- Purpose: a point to winch a dead sea-bed trencher home. Two are fitted at its leading end, but one must hold alone if a sling leg slips.
- Pull: 10 kN, level, up to 45° to either side.
- Takes a shackle with a 22 mm pin and a 32 mm jaw, put on by gloved hands.
- Stands on the upright face of a 12 mm aluminium 5083 bracket plate, which is supported above and below by covers 144 mm apart.
- Datum: the eye's centre line on that face. A zinc anode's rim is 60 mm to one side.
- Lives in salt water and gets dragged over sand.
- Eight a year.

A plate eye welded edge-on to the bracket is enough here, in the same 5083 as the plate behind it, so there is no mixed-metal corrosion. I lay it level, so that a sideways pull bends it across its wide direction.

It is 20 mm thick, which fills most of the 32 mm jaw and keeps the shackle from tipping. The 26 mm hole gives the pin 4 mm of play for gloves and sand. A 32 mm outer radius leaves 19 mm of metal round the hole: 10,000 / (38 × 20) = 13 MPa across it. The hole's centre stands 40 mm off the face.

The foot is 90 mm long. At 45° the sideways 7.1 kN on that 40 mm gives about 10 MPa at the weld, and the outward 7.1 kN adds 7,100 / (90 × 20) = 4 MPa, so its worst end sees about 14 MPa. The anode's rim stays 15 mm away. The plate behind it is to be tested at that angle. The eye is laser-cut and then tumbled, since hands and slings touch its edges.

CAD program (build123d, mm):

```python
"""Tow eye."""

import math
from build123d import *

HEAVY = 20
Y = Vector(0, 1, 0)


def tangent_point(start, radius, side):
    """Where a line from start touches a circle about the origin."""
    return start.normalized().rotate(Axis.Z, side * math.degrees(math.acos(radius / start.length))) * radius


foot = 90
height = 40
radius = 32
hole = 26
thickness = HEAVY
lean = 0

with BuildPart() as part:
    centre = Vector(lean, height)
    heels = [Vector(side * foot / 2, 0) for side in (1, -1)]
    touch = [centre + tangent_point(heel - centre, radius, side) for side, heel in zip((1, -1), heels)]
    with BuildSketch():
        with BuildLine():
            Polyline(touch[1], heels[1], heels[0], touch[0])
            ThreePointArc(touch[0], centre + Y * radius, touch[1])
        make_face()
        with Locations(centre):
            Circle(hole / 2, mode=Mode.SUBTRACT)
    extrude(amount=thickness / 2, both=True)

result = part.part
```
